Design the front pole plate of a small ferrite loudspeaker motor. It brings the flux to a voice coil and is also the base on which everything in front is located. Datum: centre of its upper face.

- Below it is a ring magnet, 72 mm outside and 32 mm bore, glued on.
- In its middle stands a 25.3 mm steel pole. The coil around it is 26.1 mm outside and 4.24 mm high, centred 2.5 mm below the datum, and needs 0.2 mm of air.
- Two steel dowels, 2.5 x 14 mm, stand 9 mm proud on the Y axis at 22.5 mm radius. They centre the coil, so their position matters to 0.05 mm.
- Four M4 screws on a 62 mm circle, at 45 degrees to the axes, reach 3.1 mm in. Neither screws nor dowels may touch the magnet.
- A plastic skirt of 70.4 mm bore drops over the rim. Its inner corner is filled by a 1.2 mm bevel.

Yearly need: 20,000.

The dowels set the thickness. With 9 mm proud, 5 mm of each sits in the plate, so 5.5 mm keeps them 0.5 mm off the magnet.

Mild steel S235 is blanked from sheet, faced on both sides and zinc plated. Seat and bore are cut in one chucking, and the drill jig centres in that bore, so the dowel holes follow the gap and not the blank's edge.

The bore is 26.5 mm, 0.2 mm clear of the coil. It is straight for 4.2 mm, from 0.4 to 4.6 mm below the top, which matches the coil. Below that it opens to 27.3 mm, so the flux crowds into the height where the turns are. The 0.4 mm chamfer at the top leads the coil in.

The dowel holes are 0.02 mm under size for a press fit. The M4 holes go right through, which suits tapping. The rim is 70 mm, with 0.2 mm a side in the skirt, and its 1.2 mm chamfer clears the bevel.

CAD program (FreeCAD, mm):

```python
"""Top plate. Origin: centre of its lower face, 5.5 mm below the datum; Z points to the front."""

import math

import FreeCAD as App
import Part
from FreeCAD import Vector

LEAD_IN = 0.4
M4 = 4
SCREW_CIRCLE = 62
PLATE_D, PLATE_T, PLATE_CHAMFER = 70, 5.5, 1.2
GAP_D, GAP_H, RELIEF_D = 26.5, 4.2, 27.3
DOWEL_D = 2.5
DOWEL_CIRCLE = 45
DOWEL_PRESS = 0.02


def hole_cutters(diameter, circle, start, count):
    cutters = []
    for i in range(count):
        angle = math.radians(start + i * 360 / count)
        pos = Vector(circle / 2 * math.cos(angle), circle / 2 * math.sin(angle), -1)
        cutters.append(Part.makeCylinder(diameter / 2, PLATE_T + 2, pos))
    return cutters


# The relief under the bore crowds the flux into the gap.
points = [
    (RELIEF_D / 2, 0),
    (PLATE_D / 2, 0),
    (PLATE_D / 2, PLATE_T - PLATE_CHAMFER),
    (PLATE_D / 2 - PLATE_CHAMFER, PLATE_T),
    (GAP_D / 2 + LEAD_IN, PLATE_T),
    (GAP_D / 2, PLATE_T - LEAD_IN),
    (GAP_D / 2, PLATE_T - LEAD_IN - GAP_H),
]
profile = Part.makePolygon([Vector(r, 0, z) for r, z in points + points[:1]])
plate = Part.Face(profile).revolve(Vector(0, 0, 0), Vector(0, 0, 1), 360)

plate = plate.cut(
    hole_cutters(M4, SCREW_CIRCLE, 45, 4)
    + hole_cutters(DOWEL_D - DOWEL_PRESS, DOWEL_CIRCLE, 90, 2)
)

result = plate
Part.show(result)
```
